- Keeps dirt out of an optical module's port until a cable is plugged in; pulled out by hand.
- Datum: the module's front face, depths measured inward, on the port's axis.
- Port: 8.7×5.1 at its floor, 9.7 deep, widening forwards by 0.5° a side; its walls begin 3 deep.
- Two plastic catches stand 8.6 apart at 1.3 deep and must not be spread.
- Two guide pins reach out to 7.4 deep and must not be touched.
- Mouth in the front face: up to 13.6×8.1, to be covered.
- A pull handle's rails stand 14.9 apart in front of the face.
- Storage and transport; 0 to 70 °C.
- 100,000 a year.

Only the port's top and bottom walls can grip the cap, because the catches stand closer together than its side walls. The plug is therefore 8.4 mm wide, which passes the catches, and 5.4 mm high, which squeezes it by 0.13 mm in the port.

It is moulded in TPE and drawn along the port. The plug is hollow, with walls of about 1.1 mm that yield to the squeeze, and it has a 0.3 mm lead-in. At 6.2 mm long it ends 1.2 mm short of the guide pins.

A 13.8 x 8.3 mm flange, 1 mm thick, covers the mouth, sets the depth and still passes between the handle's rails. The mouth's upper corners are sharp and 13.2 mm apart, and a corner radius of 1 mm on the flange would leave each of them open by 0.14 mm. The radius is therefore 0.3 mm, which covers them by 0.1 mm. A fin 8 mm wide and 5.5 mm long, with three ribs, gives the fingers a hold.

The part in CadQuery (millimetres):

```python
"""Dust cap. The module's front face is at x = -70.8, +x leads into the port, and the port's axis is y = z = 0."""

import cadquery as cq

FRONT = -70.8
DRAFT = 1
PORT_LEAD = 0.3
CAP_W, CAP_H, CAP_END, CAP_FLANGE = 8.4, 5.4, -64.6, (13.8, 8.3, 1)  # the dust cap plugs the port
FLANGE_R = 0.3  # small enough to cover the mouth's sharp upper corners
FIN, FIN_Z, FIN_RIBS, FIN_RIB = (8, 1.2, 5.5), -3.4, 3, 0.2  # its grip


def along_port(x, w, h, radius, length, taper=0, z=0):
    """A rounded rectangle centred at height z over the x axis, drawn at x and extruded along it."""
    section = cq.Sketch().rect(w, h).vertices().fillet(radius)
    return cq.Workplane("YZ", origin=(x, 0, z)).placeSketch(section).extrude(length, taper=taper)


face = FRONT - CAP_FLANGE[2]
cap = (
    along_port(FRONT, CAP_W, CAP_H, 0.8, CAP_END - FRONT, DRAFT / 2)
    .faces(">X")
    .chamfer(PORT_LEAD)
    .union(along_port(FRONT, *CAP_FLANGE[:2], FLANGE_R, face - FRONT))
    .cut(along_port(CAP_END, CAP_W - 2.2, CAP_H - 2.2, 0.4, FRONT - CAP_END, DRAFT))
)

# Ribbed fin
fin = along_port(face, *FIN[:2], 0.4, -FIN[2], DRAFT / 2, z=FIN_Z)
ribs = (
    cq.Workplane("XZ")
    .pushPoints([(face - FIN[2] + FIN[1] * (k + 0.5), FIN_Z) for k in range(FIN_RIBS)])
    .ellipse(FIN[1] / 2.5, FIN[1] / 2 + FIN_RIB)
    .extrude(FIN[0] / 2 - 0.5, both=True)
)

result = cap.union(fin).union(ribs)
```
